A junction box rides on the side of a carriage and needs a lid, 400 a year. x is along the travel, y outward from the carriage, z up from the base's sole.

The box's floor is at z 60 and ends at x 152, where the box is open, as it is on top. Along the carriage, screw heads stand out to y 4.2 from a wall whose face is at y 2. The outer wall's inner face is at y 50, and its top edge will be cut to your lid's profile. A cable clamp fills the box up to z 107 as far as x 24. The lid starts at x 10, behind which a cable chain closes the room.

Two M4 spacers end at z 90, at x 74, y 43 and x 140, y 11. The tool plate passes at z 112. The lid must go in and out endways along x, because another axis may sit above it. No gap may admit a 2.5 mm probe.

The clamp is 17 mm taller than the spacers, so the lid is a stepped strip: a hood with its top at z 110, 1 mm clear of the clamp and 2 mm below the tool plate, then a 45° slope down to the part that rests on the spacers. At the open end it turns down and stops 2 mm above the floor.

All the bends run the same way across, so it is one laser-cut blank of 2 mm 5052, bent at 2 mm radius. There are no side flanges, and it slides in endways.

Its width comes from the way in. At 45.3 mm it slides in along the outer wall and passes the screw heads by 0.5 mm. With the slope past them, it moves 1.35 mm toward the carriage, where the spacers meet their holes in the floor, and is fastened midway between the walls with a gap of 1.35 mm on each side. It comes out the same way. A lid fastened where it clears the heads, with its edge at y 4.4, would leave 2.4 mm to the wall behind them, and the 0.25 mm of play in a 4.5 mm hole would open that to 2.65 mm, which admits the probe.

Two 4.3 mm holes meet the spacers. They leave an M4 screw 0.15 mm of play each way, and the spacers' lower screws have 0.25 mm in the floor's 4.5 mm holes. If the two spacers take up all 0.4 mm in opposite directions, the lid sits askew and its end at x 10 strays by 1.07 mm. The gap there is then 2.42 mm, still too narrow for the probe.

The part in build123d (millimetres):

```python
"""Box lid."""

import math
from build123d import *

LID_HOLE = 4.3  # for M4, ISO 273 fine: it limits how far askew the lid can sit
SHEET, BEND_R = 2, 2
BOX_X, BOX_W, BOX_FLOOR, BOX_TOP, HOOD_X, HOOD_TOP = (10, 152), 52, 58, 92, (44, 62), 110
LID_SCREWS = ((74, 43), (140, 11))
LID_GAP = 1.35  # to each wall once fastened; the lid slides in along the outer wall, clear of the screw heads
LID_Y = (SHEET + LID_GAP, BOX_W - SHEET - LID_GAP)


def on_top(points, z):
    return [Pos(x, y, z) for x, y in points]


def bent(corners, start, end, plane=Plane.YZ, t=SHEET, r=BEND_R):
    """A strip of sheet whose middle runs through the corners, drawn from start to end along the plane's normal."""
    with BuildPart() as strip:
        with BuildSketch(plane.offset(start)):
            with BuildLine():
                FilletPolyline(corners, radius=r + t / 2)
            trace(line_width=t)
        extrude(amount=end - start, dir=plane.z_dir)
    return strip.part


def hood_line(inset):
    """The lid's side view, inset from its outer face."""
    lean = inset * math.tan(math.pi / 8)
    return [(BOX_X[0], HOOD_TOP - inset), (HOOD_X[0] - lean, HOOD_TOP - inset), (HOOD_X[1] - lean, BOX_TOP - inset), (BOX_X[1] - inset, BOX_TOP - inset)]


with BuildPart() as lid:
    add(bent(hood_line(SHEET / 2) + [(BOX_X[1] - SHEET / 2, BOX_FLOOR + SHEET + BEND_R)], -LID_Y[1], -LID_Y[0], Plane.XZ))
    with Locations(*on_top(LID_SCREWS, BOX_TOP)):
        Hole(LID_HOLE / 2)

result = lid.part
```
